A flat seal lies between a servo motor's rear bracket and its encoder cover, to IP55.
- Bracket face: a 59.8 mm round with four flat lobes, 59.8 across, each flat 36.8 wide with flanks leaning 12°
- Raised hub in the middle, 47.2 across, with a 0.5 fillet at its foot
- Encoder base on top of the hub, 51.2 across; it is already in place when the seal goes on over it
- Four hard stops, 5.5 across and 0.8 high, at radius 30, at 30, 150, 210 and 330°; the cover comes down on them, and its screws pass through them
- Four screw recesses, 5.8 across, at radius 30, at 60, 120, 240 and 300°, to be covered
- Cover's mouth: 61 x 60 outside, walls 2 to 2.4 thick, with columns round its screws that reach in to radius 26; the seal must stay inside its outline
- Oil mist, splashes, 80 °C; 50,000 a year

Nitrile rubber stands oil and 80 °C, and a flat seal is cut from sheet with a steel-rule die. The sheet is 1 mm thick. The stops leave 0.8 mm, so it is squeezed by 20% however hard the screws are tightened.

The outline ends at the edge of the bracket's face, at least 0.1 mm inside the cover's. The bore is 48.2 mm, just outside the hub's fillet, so the gasket lies flat. It must stretch by 6% to pass over the encoder base, which the rubber does easily.

Round each stop there is a notch 5.7 mm wide, open to the outside. A closed hole would leave a thin strip of rubber beyond the stop. With notches the seal runs inside the cover screws, and water that follows a screw stays outside it. The rubber is 3 mm wide there, but the cover presses on only about 1 mm of it, which is a weak spot of the seal. The gasket covers the other four recesses whole, but it is just as weak there: each recess ends 1 mm short of the bracket's edge, and only along that strip does the cover's wall squeeze the rubber against metal.

The part in build123d (millimetres):

```python
"""Cover gasket."""

from math import cos, radians, sin, sqrt, tan
from build123d import *

SIDE = 60
FLAT = 37  # width of each lobe's flat
FLANK = 12  # lean of the lobes' flanks
LOBE_EDGE_R = 0.8
BOLT_R = 30
COVER_SCREW_ANGLES = (30, 150, 210, 330)
GASKET_T = 1
GASKET_BORE, GASKET_INSET, GASKET_NOTCH_W = 48.2, 0.1, 5.7


def polar(radius, angle):
    return radius * cos(radians(angle)), radius * sin(radians(angle))


def lobed(round_d=SIDE, width=SIDE, height=SIDE, flat=FLAT, edge_r=LOBE_EDGE_R):
    """A round with four flat lobes, the shape of the bracket's face."""
    lean = tan(radians(FLANK))

    def root(out):
        a, b, c = 1 + lean**2, flat / 2 * lean - out, out**2 + (flat / 2) ** 2 - (round_d / 2) ** 2
        run = (-b - sqrt(b * b - a * c)) / a
        return out - run, flat / 2 + run * lean

    side_root, top_root = root(width / 2), root(height / 2)[::-1]
    with BuildSketch() as section:
        with BuildLine():
            Polyline((width / 2, 0), (width / 2, flat / 2), side_root)
            RadiusArc(side_root, top_root, -round_d / 2)
            Polyline(top_root, (flat / 2, height / 2), (0, height / 2))
            mirror(about=Plane.YZ)
            mirror(about=Plane.XZ)
        make_face()
        fillet(section.vertices().filter_by(lambda v: min(abs(abs(v.X) - flat / 2), abs(abs(v.Y) - flat / 2)) < 1e-6), edge_r)
    return section.sketch


with BuildPart() as gasket:
    with BuildSketch():
        add(lobed(*[size - 2 * GASKET_INSET for size in (SIDE, SIDE, SIDE, FLAT)]))
        Circle(GASKET_BORE / 2, mode=Mode.SUBTRACT)
        for angle in COVER_SCREW_ANGLES:
            with Locations(Location((*polar(BOLT_R + GASKET_NOTCH_W, angle), 0), angle)):
                SlotCenterToCenter(2 * GASKET_NOTCH_W, GASKET_NOTCH_W, mode=Mode.SUBTRACT)
    extrude(amount=GASKET_T)

result = gasket.part
```
